A folding rotor arm has to become rigid for flight. Design the piece that holds the arm's end against its root, closed and opened by hand.

Along the arm, from the root's shoulder:
- root: male thread M72 × 2 from 4 to 19 mm, then a nose 68 mm across that ends at 52 mm
- arm: flange 68 mm across from 52 to 72 mm, then a 45° cone down to 58 mm at 77 mm, then a tube 55 mm across
- in the flange, at 62 mm: 30 radial holes, 4.4 mm across and 4 mm deep, for a bought sprung plunger (M8 × 0.75, shank 5 mm, pin 4 mm)

The rotor lifts 540 N, 1,173 mm beyond the nose's end. To fold, the piece must move out along the tube until the nose is free. It must not work loose, and rain must not run in along the tube. Yearly: 480.

The thread and the cone suggest a union nut. It screws on to the root, and its 45° seat centres the flange and draws it against the nose. The joint sees 540 N × 1.173 m = 633 N m.

It is turned from 7075-T6, 100 mm long and 82 mm across. The thinnest place is 2.5 mm, where the flats pass over the relief behind the thread. If that ring carried all the bending alone, about 650 N m over 11,100 mm³, it would see 59 MPa.

The bore of 68.1 mm guides it on nose and flange; the neck of 55.5 mm slides on the tube. Pushed back 60 mm, it clears the nose by 11 mm.

Twelve milled flats, 79 mm across, give the hand its grip; the band over the thread stays round. A radial M8 hole puts the plunger over the flange's holes, so the collar cannot turn back. A groove near the outer end holds an O-ring on the tube.

The model, in CadQuery:

```python
"""Lock collar. Heights count outward from its inner end, which stands 3 mm beyond the root's shoulder when closed."""

import math

import cadquery as cq

TUBE_D = 55
COLLAR_THREAD = 72
NOSE_D = 68
NOSE_L = 52
FLANGE_L = 25
FLANGE_CONE = 5
COLLAR_GAP, COLLAR_D, COLLAR_L, COLLAR_FLATS, COLLAR_FACETS = 3, 82, 100, 79, 12
COLLAR_BAND = 18  # left round over the thread
COLLAR_BORE = NOSE_D + 0.1
COLLAR_NECK = TUBE_D + 0.5
COLLAR_SEAT = NOSE_L + FLANGE_L - FLANGE_CONE - COLLAR_GAP
COLLAR_OUT = [(COLLAR_D - 1, 0), (COLLAR_D, 0.5), (COLLAR_D, 74), (65, 84), (65, COLLAR_L - 2), (62, COLLAR_L)]
COLLAR_IN = [(COLLAR_THREAD + 1, 0), (COLLAR_THREAD, 0.5), (COLLAR_THREAD, 17), (74, 17), (74, 38), (69.5, 38), (COLLAR_BORE, 39),
             *((d, COLLAR_SEAT + (NOSE_D - d) / 2) for d in (COLLAR_BORE, COLLAR_NECK)), (COLLAR_NECK, COLLAR_L)]
SEAL_AT = 92
SEAL_GROOVE_D = 58.3
SEAL_GROOVE_W = 3
INDEX_AT = 10
CATCH_THREAD = 8
CATCH_AT = NOSE_L + INDEX_AT - COLLAR_GAP


def half_section(outside, inside):
    """Half of a turned piece, from corners (diameter, height)."""
    return cq.Workplane("XZ").polyline([(d / 2, h) for d, h in outside + inside[::-1]]).close()


def collar_grip():
    half_angle = math.pi / COLLAR_FACETS
    radius = COLLAR_FLATS / 2 / math.cos(half_angle)
    angles = [(2 * i + 1) * half_angle for i in range(COLLAR_FACETS)]
    return [(radius * math.cos(a), radius * math.sin(a)) for a in angles]


around_grip = (
    cq.Workplane("XY", origin=(0, 0, COLLAR_BAND))
    .circle(COLLAR_D)
    .polyline(collar_grip())
    .close()
    .extrude(COLLAR_L)
)
seal_groove = cq.Workplane("XY", origin=(0, 0, SEAL_AT)).circle(SEAL_GROOVE_D / 2).extrude(SEAL_GROOVE_W / 2, both=True)
catch_hole = cq.Workplane("YZ", origin=(0, 0, CATCH_AT)).circle(CATCH_THREAD / 2).extrude(COLLAR_D)

collar = (
    half_section(COLLAR_OUT, COLLAR_IN)
    .revolve(360, (0, 0, 0), (0, 1, 0))
    .cut(around_grip)
    .cut(seal_groove)
    .cut(catch_hole)
)

result = collar
```
